- A robot's thumb swings on two crossing axes. This piece turns in the palm about the first and carries the second.
- Datum: where the axes cross. Along the first axis, the palm has two bushes of 8 mm bore; their flanges' outer faces are at 23 and 37.2 mm. The piece must stay put endwise.
- The thumb's fork straddles the crossing on an 8 x 16 mm pin. Its bush faces are 8.4 mm apart and its lugs 15.8 mm across.
- Two 1 mm tendons turn the piece through 130°. They arrive at 14.5 mm, need a 7.5 mm pitch radius, and end here.
- Two more go on to the fork, whose pulley has the same pitch radius about the pin, and its groove 5.5 mm to the side of the first axis. Their conduits must stop on this piece, and need 7 mm below the first flange to turn down.
- Peak: 3.5 N m about either axis, 470 N in a tendon.
- Works wet. 5,000 a year.

Nearly everything here is round about one axis and has to run true in two bushes, so it is turned from 303 stainless bar, in two chuckings. Then the head's flats and the pulley's two slots are milled, and the head's cross hole and the tendon holes are drilled.

The shaft is 8 mm thick, as the bushes ask. The thumb bends it with 3.5 N m about the pin. The 470 N on the pulley pull 9.5 mm short of the first bush's barrel, which begins behind a 1 mm flange, and add 4.5 N m. At worst that makes 8,000 / 50 = 160 MPa at the bush. The twist adds nothing there, as it runs only from the head to the pulley. 303 yields at 190 MPa or more, so the shaft holds, with little to spare. A collar under the first flange and a shoulder behind the second leave 0.1 mm of end play. A washer and a lock nut on an M4 stud close the end.

The head is 13 mm across, with flats 8.2 mm apart, so the fork's bushes clear it by 0.1 mm on each side.

The pulley lies from 13 to 16 mm: its groove meets the tendons at 14.5, and its upper face leaves the 7 mm for the conduits. These stop on it over two 1.2 mm holes. The holes' mouths are rounded to 2.5 mm and turn through 20°, so that no tendon bends over an edge: the tendons leave for the fork at 17.5°, which a turn of 16° would miss by 1.5°.

The pulley's own tendons end in two more 1.2 mm holes, as one is too narrow for both. They lie 5.85 mm from the axis, where 0.55 mm of metal would close them off from the groove. So a slot 1.4 mm wide runs from the rim into each, through the upper cheek and down to the lower one. Its inner end is drawn square, but may keep the round of a 1.4 mm cutter, as no tendon touches it there. Each tendon turns in through its slot, goes down its hole and ends in a stopper under the pulley.

Slots and holes are rounded to 0.5 mm where these tendons bend. A braid bent round its own thickness keeps about half its strength: 850 of 1,700 N, against 470. The tendons' designer is asked for stoppers 2.5 mm across. They press on the lower cheek with 470 / 3.8 = 124 MPa, and clear the fork's nearest tendon by 0.2 mm.

The part in FreeCAD (millimetres):

```python
"""Thumb shaft."""

import math

import FreeCAD as App
import Part
from FreeCAD import Vector

SIDES = (1, -1)
LEAD_IN = 0.3  # chamfer at the mouth of every reamed bore
PRESS = 0.02
TENDON = 1
BASE_BORE = 8
FLANGED_BORE, FLANGED_WIDTH, BUSH_FLANGE_WIDTH = 8, 4.5, 1  # the two parts of a flanged bush
EAR_IN = 4.2
EYE = 1.2
ARM = 7.5  # pitch radius of the pulley
FLARE = 2.5  # radius over which a tendon leaves its hole, in its own diameters
MOUTH = (FLARE * TENDON, 20)  # the radius at a drilled hole, and the angle through which it turns
BASE_LUG = 15.8  # across the pulleys and bearing lugs of thumb base and palm axis
THUMB_LUGS, SHAFT_PULLEY, SHAFT_CHEEK = (24, 31.7), (13, 16), 0.8  # along the opposition axis
SHAFT_HEAD = 13
SHAFT_COLLAR = (10.4, 1)
SHAFT_STUD = 6.5
ABDUCTION_SEAT = (4.6, 3.7)  # conduit holes in the shaft's pulley
END_R, END_TURNS = 5.85, (60, 90)  # holes in which the pulley's own tendons end: distance from the axis, and places in degrees
END_SLOT, END_ROUND = 1.4, 0.5  # width of their slots, and the radius over which the tendons turn in and down

Z = Vector(0, 0, 1)


def polar(r, degrees):
    return r * math.cos(math.radians(degrees)), r * math.sin(math.radians(degrees))


def upright(points):
    """Points of (radius, height), in the XZ plane."""
    return [Vector(r, 0, z) for r, z in points]


def spun(wire, turn=0):
    """A closed profile in the XZ plane revolved about Z, from the given angle."""
    return Part.Face(wire).revolve(Vector(), Z, 360).rotated(Vector(), Z, turn)


def spun_polygon(profile, turn=0):
    """A profile of (radius, height) revolved about Z."""
    return spun(Part.makePolygon(upright([*profile, profile[0]])), turn)


def guide_tool(x, y):
    """Both mouths are rounded, so that the tendon bends over no edge."""
    (radius, turn), (low, top) = MOUTH, SHAFT_PULLEY
    depth = top - low
    near = [(EYE / 2 + radius - c, polar(radius, turn)[1] - s) for c, s in (polar(radius, t) for t in (turn, turn / 2, 0))]
    far, rim = [(r, depth - z) for r, z in near[::-1]], near[0][0]
    outline = [far[-1], (rim, depth + 0.3), (0, depth + 0.3), (0, -0.3), (rim, -0.3), near[0]]
    wire = Part.Wire([
        *Part.makePolygon(upright(outline)).Edges,
        Part.Arc(*upright(near)).toShape(),
        Part.LineSegment(*upright([near[-1], far[0]])).toShape(),
        Part.Arc(*upright(far)).toShape(),
    ])
    return spun(wire).translated(Vector(x, y, low))


def ream_tool(half, d):
    """A reamed bore along X, through the shaft's head."""
    r, deep = (d - PRESS) / 2, 2 * half
    tool = spun_polygon([(0, -0.2), (r + LEAD_IN + 0.2, -0.2), (r, LEAD_IN), (r, deep + 0.2), (0, deep + 0.2)])
    place = App.Placement(Vector(half, 0, 0), App.Rotation(Vector(0, 1, 0), -90))
    return tool.transformed(place.toMatrix())


SHAFT_SEAT, SHAFT_END = THUMB_LUGS[0] - BUSH_FLANGE_WIDTH - 0.05, THUMB_LUGS[1] + FLANGED_WIDTH + BUSH_FLANGE_WIDTH + 0.05  # 0.1 of end play
SHAFT_GROOVE = (SHAFT_PULLEY[0] + SHAFT_CHEEK, SHAFT_PULLEY[1] - SHAFT_CHEEK)
SHAFT_PROFILE = [(SHAFT_HEAD / 2 - 1.5, -SHAFT_HEAD / 2), (SHAFT_HEAD / 2, 1.5 - SHAFT_HEAD / 2), (SHAFT_HEAD / 2, SHAFT_HEAD / 2), (4, SHAFT_HEAD / 2), (4, SHAFT_PULLEY[0]),
                 (BASE_LUG / 2, SHAFT_PULLEY[0]), (BASE_LUG / 2, SHAFT_GROOVE[0]), (ARM - TENDON / 2, SHAFT_GROOVE[0]),
                 (ARM - TENDON / 2, SHAFT_GROOVE[1]), (BASE_LUG / 2, SHAFT_GROOVE[1]), (BASE_LUG / 2, SHAFT_PULLEY[1]), (4, SHAFT_PULLEY[1]),
                 (4, SHAFT_SEAT - SHAFT_COLLAR[1]), (SHAFT_COLLAR[0] / 2, SHAFT_SEAT - SHAFT_COLLAR[1]), (SHAFT_COLLAR[0] / 2, SHAFT_SEAT),
                 (FLANGED_BORE / 2, SHAFT_SEAT), (FLANGED_BORE / 2, SHAFT_END - LEAD_IN), (FLANGED_BORE / 2 - LEAD_IN, SHAFT_END),
                 (1.5, SHAFT_END), (1.5, SHAFT_END + 1.2), (2, SHAFT_END + 1.2), (2, SHAFT_END + SHAFT_STUD - 0.5), (1.5, SHAFT_END + SHAFT_STUD)]  # ends in an M4 stud
SHAFT_FLAT = EAR_IN - 0.1
SHAFT_EYES = [(ABDUCTION_SEAT[0], side * ABDUCTION_SEAT[1]) for side in SIDES]
SHAFT_BORES = [ream_tool(SHAFT_FLAT, BASE_BORE), *(guide_tool(x, y) for x, y in SHAFT_EYES)]


def end_tool(turn):
    """A hole for the end of one of the pulley's own tendons, with its slot from the rim; both are rounded where the tendon bends."""
    half, (low, top) = END_SLOT / 2, SHAFT_PULLEY
    reach, off = ARM - TENDON / 2 - END_ROUND + 0.01, half + END_ROUND  # the slot's corners run out into the groove's floor
    middle, lean = math.sqrt(reach ** 2 - off ** 2), math.degrees(math.asin(off / reach))
    near = [(middle + c, off + s) for c, s in (polar(END_ROUND, t) for t in (-90, (lean - 90) / 2, lean))]
    far, rim = [(x, -y) for x, y in near[::-1]], BASE_LUG / 2 + 1
    mouth = [(EYE / 2 + END_ROUND + c, SHAFT_GROOVE[0] - END_ROUND + s) for c, s in (polar(END_ROUND, t) for t in (180, 135, 90))]

    def flat(points):
        return [Vector(x, y, low - 1) for x, y in points]

    outline = Part.Wire([
        Part.Arc(*flat(near)).toShape(),
        *Part.makePolygon(flat([near[-1], (rim, near[-1][1]), (rim, far[0][1]), far[0]])).Edges,
        Part.Arc(*flat(far)).toShape(),
        *Part.makePolygon(flat([far[-1], (END_R - half, -half), (END_R - half, half), near[0]])).Edges,
    ])
    slot = Part.Face(outline).extrude(Vector(0, 0, top - low + 2))

    section = [mouth[-1], (rim, mouth[-1][1]), (rim, top + 0.3), (0, top + 0.3), (0, low - 0.3), (EYE / 2, low - 0.3), mouth[0]]
    hole = spun(Part.Wire([
        *Part.makePolygon(upright(section)).Edges,
        Part.Arc(*upright(mouth)).toShape(),
    ]), 20).translated(Vector(END_R, 0, 0))
    return slot.common(hole).rotated(Vector(), Z, turn)


# the seams of head and stem lie where the flats and the slots cut them away
head = spun_polygon([(0, -SHAFT_HEAD / 2), *SHAFT_PROFILE[:3], (0, SHAFT_HEAD / 2)])
stem = spun_polygon([(0, SHAFT_HEAD / 2), *SHAFT_PROFILE[3:], (0, SHAFT_END + SHAFT_STUD)], 90)
width = SHAFT_HEAD + 1
flats = [Part.makeBox(4, width, width, Vector(side * (SHAFT_FLAT + 2) - 2, -width / 2, -width / 2)) for side in SIDES]
shaft = head.cut(flats).fuse(stem)
shaft = shaft.cut([end_tool(turn) for turn in END_TURNS])

result = shaft.cut(SHAFT_BORES).removeSplitter()
Part.show(result)
```
